Design the link that carries the tilt motor of a small camera stabiliser.
- Datum: tilt axis, x toward the mounting end.
- At x = 33 mm it butts against a flat foot, 24 mm wide, with two M2×8 screws coming through at y = ±8, 2 mm behind the rotor-side face. They enter 4 mm.
- Round the axis it holds a motor cup of 37 mm outside and 29.5 mm bore. The cup has M2 threads on a 33.2 mm circle at 60, 180 and 300° from x.
- The 27.5 mm rotor turns through it.
- A plate sweeps 2.5 mm above the rotor-side face, with screw heads down to 0.9 mm.
- Two cable bundles, together 4.8 × 2.5 mm, must be tied to the back.
- Load: 20 N in the arm's own plane, 40 mm off the rotor-side face. With the camera level it comes across the arm, so it also twists; with the camera tilted straight down it comes along the arm, and bends it flat.
- Dry outdoor use; 3,000 a year.

The load's offset governs here: 20 N at 42 mm from the arm's mid-plane is 840 N·mm, as twist with the camera level and as bending with it straight down. A flat 6061 plate 4 mm thick takes it, and can be routed in one outline and then tapped in its end. The 4 mm also leaves 1 mm each side of the M2 threads.

The ring copies the cup, 37 mm outside and 29.5 mm inside. That leaves only 0.75 mm inside the 2.2 mm screw holes, the thinnest metal in the piece. A 19 mm neck flares to a 24 mm foot so the threads at ±8 have metal round them.

Two 3.6 mm slots leave a 4 mm middle rib for a cable tie to go round. That makes three bars about 4 mm square, and a third of the twist on each gives 280 / (0.208 × 4³) = 21 MPa. A seat 3 mm wide and 1 mm deep sinks the tie below the face, clear of the screw heads that sweep past at 0.9 mm. There the rib is 3 mm thick, and its third of the twist gives at most 280 / (0.22 × 4 × 3²) = 35 MPa. Bending, even on the two outer bars alone, gives 6 × 840 / (7.8 × 16) = 40 MPa. 6061-T6 yields at about 240 MPa, and at 140 MPa in shear, so both pass. At the foot the bending pulls on each screw with 840 / 2 / 2 = 210 N, about 100 MPa, which a steel M2 screw bears.

The part in CadQuery (millimetres):

```python
"""Roll arm."""

import math
import cadquery as cq

RING_D, RING_BORE, RING_PCD, ARM_T = 37, 29.5, 33.2, 4
RING_ANGLES = (60, 180, 300)
ROLL_ARM_L = 33
NECK_W, NECK_R, FOOT_W, FOOT_L, FLARE_L, FLARE_R, SHOULDER_R = 19, 6, 24, 4.5, 5.5, 10, 4
SLOT_W, SLOT_PITCH, SLOT_FROM, SLOT_SHORT = 3.6, 7.6, 16.5, 5.5  # short: from the foot
FOOT_PITCH = 16
M2 = (2, 0.4, 2.2, 0)
EDGE_TAP = 4.8
EDGE_DRILL = 6
ARM_TIE_AT = 25
TIE_SEAT_W = 3
TIE_SEAT_T = 1


def polar(r, angle):
    return r * math.cos(math.radians(angle)), r * math.sin(math.radians(angle))


RING_HOLES = [polar(RING_PCD / 2, a) for a in RING_ANGLES]
FOOT_HOLES = (-FOOT_PITCH / 2, FOOT_PITCH / 2)


def corners(body, x, within=0.01):
    return body.edges("|Z").filter(lambda e: abs(e.Center().x - x) < within)


def tapped_hole(screw, tap, drill):
    """The room of a blind tapped hole that runs down from z = 0."""
    core = screw[0] - screw[1]
    return (
        cq.Workplane("XZ")
        .polyline([(0, 0), (0, -drill - 0.3 * core), (core / 2, -drill), (core / 2, -tap), (screw[0] / 2, -tap), (screw[0] / 2, 0)])
        .close()
        .revolve(360, (0, 0), (0, 1))
    )


def ring_arm(length, screw, tap, drill):
    """Motor ring, slotted neck and foot; the ring's face toward the rotor is z = 0."""
    flare, shoulder = length - FOOT_L - FLARE_L, length - FOOT_L
    side = [(0, NECK_W / 2), (flare, NECK_W / 2), (shoulder, FOOT_W / 2), (length, FOOT_W / 2)]
    hole = tapped_hole(screw, tap, drill).rotate((0, 0, 0), (0, 1, 0), 90)

    neck = cq.Workplane("XY").polyline([(x, -y) for x, y in side] + side[::-1]).close().extrude(-ARM_T)
    arm = cq.Workplane("XY").circle(RING_D / 2).extrude(-ARM_T).union(neck)
    arm = corners(arm, math.sqrt(RING_D ** 2 - NECK_W ** 2) / 2).fillet(NECK_R)
    arm = corners(arm, flare).fillet(FLARE_R)
    arm = corners(arm, shoulder).fillet(SHOULDER_R)

    slots = (
        cq.Workplane("XY")
        .pushPoints([((SLOT_FROM + length - SLOT_SHORT) / 2, y) for y in (-SLOT_PITCH / 2, SLOT_PITCH / 2)])
        .slot2D(length - SLOT_SHORT - SLOT_FROM, SLOT_W)
        .extrude(-ARM_T)
    )
    bore = cq.Workplane("XY").circle(RING_BORE / 2).extrude(-ARM_T)
    screws = cq.Workplane("XY").pushPoints(RING_HOLES).circle(M2[2] / 2).extrude(-ARM_T)
    arm = arm.cut(slots).cut(bore).cut(screws)
    for y in FOOT_HOLES:
        arm = arm.cut(hole.translate((length, y, -ARM_T / 2)))
    return arm


blank = ring_arm(ROLL_ARM_L, M2, EDGE_TAP, EDGE_DRILL)
tie_seat = (
    cq.Workplane("XY", origin=(ARM_TIE_AT, 0, -TIE_SEAT_T))
    .box(TIE_SEAT_W, SLOT_PITCH, TIE_SEAT_T, centered=(True, True, False))
)

result = blank.cut(tie_seat)
```
